- Seals the lid over the wrist-roll gear of a robot's arm against rain and mud.
- Housing: a pocket of 74.5 × 65.5 mm with 6.5 mm corners. A rebate runs round its mouth, 2.2 mm wide and 1 mm deep.
- Lid: a flat sheet, 2 mm thick. It lands on the rim outside the rebate and is held by four M3 screws, all outside the rebate as well.
- The lid is opened for repairs, often upside down and in the field. The seal must stay with it and go back without being laid in by hand.
- Sixty are needed each year.

The rim sets how far the lid can go down, so the foam only has to be thicker than the rebate is deep. A sheet of 1.5 mm in 1 mm is squeezed by a third.

A strip as wide as the rebate would be 2 mm, too narrow to glue and handle. This one is 4.2 mm wide: 2 mm lie on the rebate's floor, and the other 2.2 mm hang over the pocket, where they only add glue area on the lid. The outline is 0.2 mm smaller than the rebate all round, so the gasket drops in with the lid and isn't pinched on the rim.

It is cut in one piece from closed-cell foam sheet, without joints. It needs no holes, as the screws stand outside it.

The model, in CadQuery:

```python
"""Roll gasket."""

import cadquery as cq

EASY = 0.1  # half the gap between the gasket's edge and the rebate's wall
GASKET_T = 1.5
ROLL_POCKET = (-22.5, 52, -38.5, 27)
ROLL_CORNER = 6.5
ROLL_REBATE = 2.2


def slab(x, y, z, radius):
    """A box between the limits on each axis, with round upright corners."""
    return (
        cq.Workplane("XY", origin=(sum(x) / 2, sum(y) / 2, z[0]))
        .box(x[1] - x[0], y[1] - y[0], z[1] - z[0], centered=(True, True, False))
        .edges("|Z")
        .fillet(radius)
    )


def roll_pocket(margin, z):
    """The roll housing's pocket, so much wider all round."""
    x0, x1, y0, y1 = ROLL_POCKET
    return slab((x0 - margin, x1 + margin), (y0 - margin, y1 + margin), z, ROLL_CORNER + margin)


def make_roll_gasket():
    gasket = roll_pocket(ROLL_REBATE - 2 * EASY, (0, GASKET_T))
    return gasket.cut(roll_pocket(-ROLL_REBATE, (0, GASKET_T)))


result = make_roll_gasket()
```
